- Job: front end of a servo motor; carries the front bearing and bolts the motor to its machine.
- Datum: mounting face and shaft axis, distances rearward.
- Machine: spigot 80 j6, at most 3 mm high; M6 screws at 45° to the sides on a 100 mm circle, holes 7 H14.
- Bearing: 17 × 47 × 14, front face at 8 mm, inserted from the front and held both ways.
- Housing: 89.4 mm square, starts at 9.9 mm, bore 81. Its corners are cut away for the M6 heads, beyond 28 mm from both centre lines and 43.8 mm from the axis. M4 threads at radius 47, at 60°, 150°, 240° and 330°; 3 mm dowel at (24, −41).
- Winding: stay forward of 25.5 mm inside radius 30, and of 22 mm outside it.
- Loads: 640 N radial at the bearing, 90 N forward preload, 7.91 N m torque, 4.7 kg motor.
- Dry, dusty air at 40 °C; the housing joint must keep dust out.
- 5,000 a year.

The bearing's 640 N must reach four corner screws, so four 19 mm ribs run from the hub straight toward them. Between the ribs the shield is pocketed, leaving a 3.5 mm floor. Ribs and flange are cored from behind to about the same thickness, which avoids heavy lumps in a casting.

Die casting in A380 gives these pockets at 5,000 a year without milling. Turning then makes the faces, spigots and bearing bore.

The 47 mm bearing seats against a 2.5 mm lip at 22 mm. A circlip groove in front, with room for a 1 mm washer, holds it the other way and takes the preload.

The rear spigot is 80.95 mm for the 81 mm bore. Its O-ring groove, 78.6 mm at the root, leaves 1.2 mm for a 1.5 mm cord, a 20 % squeeze. Notches sink the M4 heads to 6.5 mm, so 4 mm heads stay 2.5 mm below the mounting face.

CAD program (CadQuery, mm):

```python
"""Front shield."""

from math import cos, radians, sin, tan
import cadquery as cq

SIDE = 89.4
HALF = SIDE / 2
STOCK = 0.5  # left on die castings wherever they are machined
DRAFT, CORE_DRAFT = 1.5, 3
LEAD_IN = 0.5
CLEARANCE = {3: 3.4, 4: 4.5}
TIE_R = 47
FRONT_TIES = (60, 150, 240, 330)
FRONT_DOWEL = (24, -41)
DOWEL_TIGHT = 2.98
DOWEL_DEPTH = 6
SPIGOT_D = 80.95
RING_ROOT = 78.6
RING_GROOVE = 2
RING_AT = 2
FLANGE_T, FLANGE_R = 9.9, 5.5
BOLT_CIRCLE, BOLT_D, BOLT_MOUTH = 100, 7.2, 7.7  # holes 7 H14
PILOT_D, PILOT_H, PILOT_BORE = 80, 2.8, 73
HUB_D, HUB_H = 53, 2
HUB_STEP_D, HUB_STEP_Z, POCKET_Z = 56.5, 7, 12.5
RIB_W, RIB_Z, RIB_STEP_D, RIB_STEP_Z = 19, 1.5, 57.4, -0.5
MARK_D, MARK_R, MARK_ANGLE, MARK_DEPTH = 5.2, 32.4, 9, 0.2
NOTCH_R, NOTCH_Z, NOTCH_LIP = 4, 6.5, 2
FRONT_BACK_Z, FRONT_HUB_Z, FRONT_LIP_D = 16, 24.5, 41
RIB_CORE, RIB_CORE_R, RIB_CORE_Z = (7.5, 13), 33, 5
FLANGE_CORE, FLANGE_CORE_R, FLANGE_CORE_W, FLANGE_CORE_Z = ((14, 50), (71, 76)), 42.4, 2.4, 3.5
FLANGE_CORE_BAY, DOWEL_BAY = (39, 23.5, 3.3), (25.5, -35.5, 2)  # place and radius
FRONT_BEARING = (17, 47, 14)
FRONT_BEARING_Z = 8
FRONT_SEAT_D = 46.99
SUPPORT = (37, 46.9, 1)  # DIN 988, its thickness picked to take up the end play
FRONT_CLIP = (49.5, 1.75, 1.85)
FRONT_SEAT_Z = FRONT_BEARING_Z + FRONT_BEARING[2]
FRONT_CLIP_Z = FRONT_BEARING_Z - SUPPORT[2] - FRONT_CLIP[1]


def polar(r, angle):
    return r * cos(radians(angle)), r * sin(radians(angle))


def circle_of(r, angles, z=0):
    return [(*polar(r, a), z) for a in angles]


def slope(angle):
    return tan(radians(angle))


def quartered(corner):
    return [(x * c - y * s, x * s + y * c, *r) for c, s in ((1, 0), (0, 1), (-1, 0), (0, -1)) for x, y, *r in corner]


def outline(points):
    """A closed outline; a third number rounds that corner."""
    wire = cq.Wire.makePolygon([cq.Vector(p[0], p[1], 0) for p in points], close=True)
    for x, y, *r in points:
        if r:
            corner = cq.selectors.NearestToPointSelector((x, y, 0)).filter(wire.Vertices())
            wire = wire.fillet2D(r[0], corner)
    return cq.Sketch().face(wire)


def section(points):
    """Half a section, radius and Z, revolved about the axis."""
    return cq.Workplane("XZ").placeSketch(outline(points)).revolve(360, (0, 0), (0, 1))


def lofted(*levels):
    """A solid between two outlines, each given with its Z."""
    return cq.Workplane("XY").placeSketch(*[s.moved(cq.Location((0, 0, z))) for s, z in levels]).loft(ruled=True, clean=False)


def drafted(profile, start, end):
    """A solid from one Z to another, its outline drawn in by the core draft."""
    return lofted((profile(0), start), (profile(abs(end - start) * slope(CORE_DRAFT)), end))


def four(tool, start=45):
    return [tool.rotate((0, 0, 0), (0, 0, 1), start + 90 * k) for k in range(4)]


def dowel_hole(d, deep):
    return section([(0, 0), (d / 2 + 0.3, 0), (d / 2, 0.3), (d / 2, deep), (0, deep + d / 2 / slope(59))])


def spigot(face, length):
    """The turned spigot of a shield, from the joint face to its end, with O-ring groove and lead-in."""
    r, root = SPIGOT_D / 2, RING_ROOT / 2
    steps = [(r, 0), (r, RING_AT), (root, RING_AT), (root, RING_AT + RING_GROOVE), (r, RING_AT + RING_GROOVE), (r, length - 1), (r - LEAD_IN, length)]
    return [(x, face + z) for x, z in steps]


def flange_outline(z, notched):
    half = HALF - (FLANGE_T - z) * slope(DRAFT)
    x, y = polar(TIE_R, FRONT_TIES[0])
    inset = (NOTCH_Z - z) * slope(DRAFT)
    r, lip = NOTCH_R + inset, NOTCH_LIP - inset
    bottom = y - r
    ramp = x - r * slope(22.5)
    notch = [(x + r, half, lip), (x + r, bottom, r - 0.1), (ramp, bottom, r - 0.1), (ramp - half + bottom, half, lip)]
    return outline(quartered([(half, half, FLANGE_R - HALF + half)] + (notch if notched else [])))


def flange(top, bottom, notched):
    return lofted((flange_outline(top, notched), top), (flange_outline(bottom, notched), bottom))


def slot_arc(start, end, width):
    """A slot along the flange core circle, between two angles."""
    inner, outer, middle = FLANGE_CORE_R - width / 2, FLANGE_CORE_R + width / 2, (start + end) / 2
    wire = (
        cq.Workplane("XY")
        .moveTo(*polar(inner, start))
        .threePointArc(polar(inner, middle), polar(inner, end))
        .tangentArcPoint(polar(outer, end), relative=False)
        .threePointArc(polar(outer, middle), polar(outer, start))
        .tangentArcPoint(polar(inner, start), relative=False)
        .close()
        .val()
    )
    return cq.Sketch().face(wire)


def front_casting():
    bore, core = FRONT_BEARING[1] / 2 - STOCK, slope(CORE_DRAFT)
    top, rim, back, end = -HUB_H - STOCK, -PILOT_H - STOCK, FRONT_BACK_Z, FRONT_HUB_Z
    casting = flange(FLANGE_T + STOCK, NOTCH_Z, False).union(flange(NOTCH_Z, -STOCK, True), clean=False)
    casting = casting.union(section([
        (0, rim), (PILOT_D / 2 + STOCK, rim), (PILOT_D / 2 + STOCK + 0.1, 0), (SPIGOT_D / 2 + STOCK + 0.2, FLANGE_T), (SPIGOT_D / 2 + STOCK, back),
        (HUB_STEP_D / 2 - 0.5, back, 0.8), (HUB_STEP_D / 2 - 0.8, end, 1.5), (0, end)]), clean=False)

    # The recess between hub and pilot ring, and the cored bearing bore
    hub, wall = HUB_D / 2 + (RIB_Z - top) * core, PILOT_BORE / 2 - (RIB_Z - rim) * core
    casting = casting.cut(section([
        (0, rim), (0, end), (FRONT_LIP_D / 2, end), (FRONT_LIP_D / 2 - 0.2, FRONT_SEAT_Z - STOCK), (bore - 0.5, FRONT_SEAT_Z - STOCK, 0.8), (bore + 0.3, top),
        (HUB_D / 2, top), (hub, RIB_Z), (wall, RIB_Z), (PILOT_BORE / 2, rim)]), clean=False)

    # Four pockets leave four ribs
    mouth = (
        cq.Sketch()
        .circle(wall - 0.05)
        .circle(hub + 0.05, mode="s")
        .push([((RIB_W + HALF) / 2, (RIB_W + HALF) / 2)])
        .rect(HALF, HALF, mode="i")
        .reset()
        .vertices()
        .fillet(1.4)
        .reset()
    )
    pocket = (
        cq.Workplane("XY", origin=(0, 0, RIB_Z))
        .placeSketch(mouth)
        .extrude(POCKET_Z - RIB_Z, taper=CORE_DRAFT)
        .faces(">Z")
        .edges()
        .fillet(0.7)
    )
    for tool in four(pocket):
        casting = casting.cut(tool, clean=False)

    # The hub widens deep in the pockets, and has a step on each rib
    casting = casting.union(section([
        (hub - 1, HUB_STEP_Z), (HUB_STEP_D / 2, HUB_STEP_Z, 0.5), (HUB_STEP_D / 2 + (POCKET_Z + 1 - HUB_STEP_Z) * core, POCKET_Z + 1), (hub - 1, POCKET_Z + 1)]), clean=False)

    def rib_step(inset):
        return (
            cq.Sketch()
            .circle(RIB_STEP_D / 2 - inset)
            .circle(hub - 1 + inset, mode="s")
            .push([(0, HUB_D / 2)])
            .rect(RIB_W - 0.1 - 2 * inset, RIB_W, mode="i")
            .reset()
        )

    for step in four(drafted(rib_step, RIB_Z, RIB_STEP_Z)):
        casting = casting.union(step, clean=False)

    # Ejector marks on the ribs
    for place in circle_of(MARK_R, [45 + 90 * k + a for k in range(4) for a in (-MARK_ANGLE, MARK_ANGLE)], RIB_Z):
        mark = cq.Solid.makeCone(MARK_D / 2, MARK_D / 2 - 0.05, MARK_DEPTH, cq.Vector(*place))
        casting = casting.cut(cq.Workplane(obj=mark), clean=False)

    # The ribs are cored from behind
    def rib_core(inset):
        return (
            cq.Sketch()
            .push([(RIB_CORE_R, 0)])
            .rect(RIB_CORE[0] - 2 * inset, RIB_CORE[1] - 2 * inset)
            .reset()
            .vertices()
            .fillet(2 - inset)
            .reset()
        )

    for tool in four(drafted(rib_core, back, RIB_CORE_Z)):
        casting = casting.cut(tool, clean=False)

    # So is the flange, where the housing covers it
    for first, last in FLANGE_CORE:
        slot = drafted(lambda inset: slot_arc(first, last, FLANGE_CORE_W - 2 * inset), FLANGE_T + STOCK, FLANGE_CORE_Z)
        for tool in four(slot, 0):
            casting = casting.cut(tool, clean=False)
    deep = FLANGE_T + STOCK - FLANGE_CORE_Z
    for x, y, r in quartered([FLANGE_CORE_BAY])[:3] + [DOWEL_BAY]:  # the fourth corner holds the dowel
        bay = cq.Solid.makeCone(r - deep * core, r, deep, cq.Vector(x, y, FLANGE_CORE_Z))
        casting = casting.cut(cq.Workplane(obj=bay), clean=False)

    # Cored mounting holes
    for place in circle_of(BOLT_CIRCLE / 2, range(45, 360, 90), -STOCK):
        hole = cq.Solid.makeCone(BOLT_D / 2 - 0.3, BOLT_D / 2 - 0.9, FLANGE_T + 2 * STOCK, cq.Vector(*place))
        casting = casting.cut(cq.Workplane(obj=hole), clean=False)
    return casting


bore, groove, far = FRONT_SEAT_D / 2, FRONT_CLIP[0] / 2, SIDE
shield = front_casting()

# Mounting face, pilot, hub face, bearing bore and circlip groove
shield = shield.cut(section([
    (far, 0), (PILOT_D / 2, 0), (PILOT_D / 2, LEAD_IN - PILOT_H), (PILOT_D / 2 - LEAD_IN, -PILOT_H), (HUB_D / 2 + 1, -PILOT_H), (HUB_D / 2 + 1, -HUB_H),
    (bore + 0.3, -HUB_H), (bore, LEAD_IN - HUB_H), (bore, FRONT_CLIP_Z), (groove, FRONT_CLIP_Z), (groove, FRONT_CLIP_Z + FRONT_CLIP[2]),
    (bore, FRONT_CLIP_Z + FRONT_CLIP[2]), (bore, FRONT_SEAT_Z), (0, FRONT_SEAT_Z), (0, -2 * PILOT_H), (far, -2 * PILOT_H)]), clean=False)

# Joint face and spigot
shield = shield.cut(section([(far, FLANGE_T), *spigot(FLANGE_T, FRONT_BACK_Z - FLANGE_T), (far, FRONT_BACK_Z)]), clean=False)

shield = (
    shield.copyWorkplane(cq.Workplane(cq.Plane(origin=(0, 0, 0), xDir=(1, 0, 0), normal=(0, 0, -1))))
    .pushPoints(circle_of(BOLT_CIRCLE / 2, range(45, 360, 90)))
    .cskHole(BOLT_D, BOLT_MOUTH, 90, clean=False)
)
shield = (
    shield.copyWorkplane(cq.Workplane("XY", origin=(0, 0, FRONT_HUB_Z)))
    .pushPoints(circle_of(TIE_R, FRONT_TIES))
    .hole(CLEARANCE[4], clean=False)
)
shield = shield.cut(
    dowel_hole(DOWEL_TIGHT, DOWEL_DEPTH + 1).rotate((0, 0, 0), (1, 0, 0), 180).translate((*FRONT_DOWEL, FLANGE_T)),
    clean=False,
)

result = shield
```
